- Links a toy robot's arm to the slider that swings it, and lets go when a child forces the arm.
- Datum: shoulder axis.
- The arm ends in an 11 mm ABS hub. Between a flange and an 11.8 mm bead there is 3.2 mm of free length.
- The hub has two V notches, 0.6 mm deep with 35° flanks, 60° apart, on the side away from the slider. They run on through the bead to the hub's end.
- The slider's 4 mm pin lies parallel to the axis and moves ±3 mm along a straight line 11.6 mm from it.
- Driving the arm takes about 10 mN m. Above roughly 110 mN m the link must slip, then find its place again by itself.
- The slider swings the arm ±14.5°. Stops in the chest end the arm's travel 1.5° beyond that each way, so the link slips by 30.5° at most.
- It is pushed on by hand, along the axis.
- 400,000 a year, two in each toy.

Drive, release and reset can all come from one springy ring. I choose acetal: it flexes many times without cracking and slides well on ABS.

The ring is 3 mm thick with an 11.15 mm bore and about 2 mm of wall. A 1.5 mm slit lets it open, both to snap over the bead and to slip. One tooth stands each side of the slit, 30° from it, and drops into the hub's notches. At 110 mN m each tooth pushes with about 0.11/(2 × 0.0055) = 10 N, and the 35° flanks turn that into opening force. The real slip torque depends on friction, so it has to be tested.

Opposite the slit is a fork with a 4.25 mm gap. The pin runs in a straight line, so its distance from the axis varies from 11.6 to 12.0 mm; the open fork, reaching 14.2 mm, allows for that. Its mouth flares for assembly. The outline is the same through the thickness, so the mould is simple.

The model, in build123d:

```python
"""Arm lever. A fork on a slit ring. Its two teeth ride out of the hub's notches at about 0.11 N m, so a forced arm goes to its stop and spares the drive; the next swing clicks it back."""

import math
from build123d import *

def sin(degrees):
    return math.sin(math.radians(degrees))


def cos(degrees):
    return math.cos(math.radians(degrees))


def tan(degrees):
    return math.tan(math.radians(degrees))


PLAY = 0.25  # on the diameter of a moulded running fit
HUB_D = 11
LEVER_T = 3
LEVER_RING_R = 7.6
LEVER_SLIT = 1.5
LEVER_PIN_D = 4
FORK_FROM, FORK_TO, PRONG = 9.2, 14.2, 2.6
DETENT_AT, DETENT_DEPTH, DETENT_RAMP = 30, 0.6, 35  # degrees each side of the slit, depth, degrees of flank


def outline(corners, grow, place):
    """A closed wire through corners (u, v, radius), offset outward by grow."""
    points = [Vector(c[0], c[1]) for c in corners]
    turn = math.copysign(1, sum(p.cross(q).Z for p, q in zip(points, points[1:] + points[:1])))
    runs = []
    for i, p in enumerate(points):
        a, b = (p - points[i - 1]).normalized(), (points[(i + 1) % len(points)] - p).normalized()
        out_a, out_b, bend = Vector(a.Y, -a.X) * turn, Vector(b.Y, -b.X) * turn, a.cross(b).Z * turn
        tip = p + (out_a + out_b) * (grow / (1 + a.dot(b)))
        if len(corners[i]) > 2 and corners[i][2]:
            r = max(corners[i][2] + grow * math.copysign(1, bend), 0.1)
            leg = r * abs(bend) / (1 + a.dot(b))
            centre = tip - a * leg - out_a * math.copysign(r, bend)
            runs.append([tip - a * leg, centre + (tip - centre).normalized() * r, tip + b * leg])
        else:
            runs.append([tip])
    edges = []
    for run, following in zip(runs, runs[1:] + runs[:1]):
        if len(run) == 3:
            edges.append(Edge.make_three_point_arc(*(place(p.X, p.Y) for p in run)))
        if (following[0] - run[-1]).length > 1e-6:
            edges.append(Edge.make_line(place(run[-1].X, run[-1].Y), place(following[0].X, following[0].Y)))
    return Wire(edges)


def detent(angle, high=1.1):
    """A V that points at the shoulder's axis: a notch in the hub, or a tooth of the lever."""
    root, half = HUB_D / 2 - DETENT_DEPTH, high / tan(DETENT_RAMP)
    return [(r * cos(angle) - s * sin(angle), r * sin(angle) + s * cos(angle), *rest) for r, s, *rest in ((root, 0, 0.3), (root + high, -half), (root + high, half))]


jaw = (LEVER_PIN_D + PLAY) / 2
with BuildPart() as lever:
    with BuildSketch():
        Circle(LEVER_RING_R)
        with Locations((-FORK_TO / 2, 0)):
            RectangleRounded(FORK_TO, 2 * (jaw + PRONG), 1.2)
        Circle((HUB_D + PLAY) / 2 - 0.05, mode=Mode.SUBTRACT)
        add([Face(outline(detent(up * DETENT_AT), 0, Vector)) for up in (1, -1)])
        with Locations((LEVER_RING_R, 0)):
            Rectangle(LEVER_RING_R, LEVER_SLIT, mode=Mode.SUBTRACT)
        mouth = [(-FORK_TO - 0.1, jaw + 0.6), (0.6 - FORK_TO, jaw), (-FORK_FROM, jaw, jaw)]
        add(Face(outline([*((x, -y, *r) for x, y, *r in mouth), *mouth[::-1]], 0, Vector)), mode=Mode.SUBTRACT)
    extrude(amount=LEVER_T / 2, both=True)

result = lever.part
```
